A glass code disc, 34 mm across with a 12 mm bore and 1 mm thick, has to turn with a servo motor's shaft at up to 5000 r/min. The part that joins them must let the fitter set the disc's height and angle and then lock both. Heights are from the rear shield's face. The shaft's end is 7.98 mm in diameter and reaches from 1.3 to 11.8 mm. A fixed floor ends at 2 mm, and the disc's rear face must come to 12.25 mm, 0.25 mm under a sensor; the board behind starts at 13.4 mm. An LED in its socket, beside the shaft, leaves 10.4 mm of radius free up to 9.5 mm height. Keys can come in only at 45° and 135°, 6.8 mm up. 60,000 a year.

I turn the hub from 6061-T6 bar. Its 8 mm bore slides on the shaft with 0.02 mm of play, so height and angle are free until two M3 set screws lock them. The screws stand 90° apart, where the keys reach, and push the shaft against the far side of the bore. The body is 16 mm across: its 4 mm wall takes a 4 mm long screw whole, and nothing sticks out.

The front end starts at 3.3 mm, which leaves 1.3 mm above the floor for adjustment. An 18 mm flange supports the disc and stays out of the light. The spigot is 11.7 mm in the disc's 12 mm bore. That play is wanted: the disc is centred on its tracks under a microscope before the glue cures. The disc's seat is turned in a collet, so it runs square to the bore.

The model, in FreeCAD:

```python
"""Encoder hub. It slides and turns freely on the shaft until two set screws lock it: that sets the optical gap and, with direct current in two phases, the commutation angle.
The disc has room on the spigot, and is centred on its tracks to 0.005, under a microscope, before its glue is cured.
Here z runs from the motor's mounting face to the rear: the rear shield's face, from which the brief gives its heights, is at COVER_Z."""

import math
import FreeCAD as App
import Part
from FreeCAD import Vector

EDGE = 0.3
COVER_Z = 97.2
STUB_D = 8
BASE_H = 13.4
ENCODER_Z = COVER_Z + BASE_H
SENSOR_T = 0.9
OPTICAL_GAP = 0.25
DISC_BORE = 12
DISC_T = 1
DISC_PLAY = 0.3
DISC_Z = ENCODER_Z - SENSOR_T - OPTICAL_GAP - DISC_T
HUB_D, HUB_Z, HUB_FLANGE_D, HUB_FLANGE_T, HUB_END = 16, 100.5, 18, 1.5, 109.8
HUB_SCREW_Z = 104
HUB_SCREW_ANGLES = (45, 135)


def polar(r, degrees):
    return r * math.cos(math.radians(degrees)), r * math.sin(math.radians(degrees))


def section(*points):
    """Half of a round piece's section, through (radius, z) points."""
    corners = [Vector(r, 0, z) for r, z in points]
    return Part.Face(Part.makePolygon(corners + corners[:1]))


def hub_outline():
    """(radius, z) of the outside, from the front end to the rear."""
    r, flange, spigot_r = HUB_D / 2, HUB_FLANGE_D / 2, (DISC_BORE - DISC_PLAY) / 2
    return [(r - EDGE, HUB_Z), (r, HUB_Z + EDGE), (r, DISC_Z - HUB_FLANGE_T), (flange, DISC_Z - HUB_FLANGE_T), (flange, DISC_Z), (spigot_r, DISC_Z), (spigot_r, HUB_END - EDGE), (spigot_r - EDGE, HUB_END)]


bore = STUB_D / 2
half = section(*hub_outline(), (bore, HUB_END), (bore, HUB_Z + EDGE), (bore + EDGE, HUB_Z))
hub = half.revolve(Vector(0, 0, 0), Vector(0, 0, 1), 360)
for angle in HUB_SCREW_ANGLES:
    hub = hub.cut(Part.makeCylinder(3 / 2, HUB_D, Vector(0, 0, HUB_SCREW_Z), Vector(*polar(1, angle), 0)))

result = hub
Part.show(result)
```
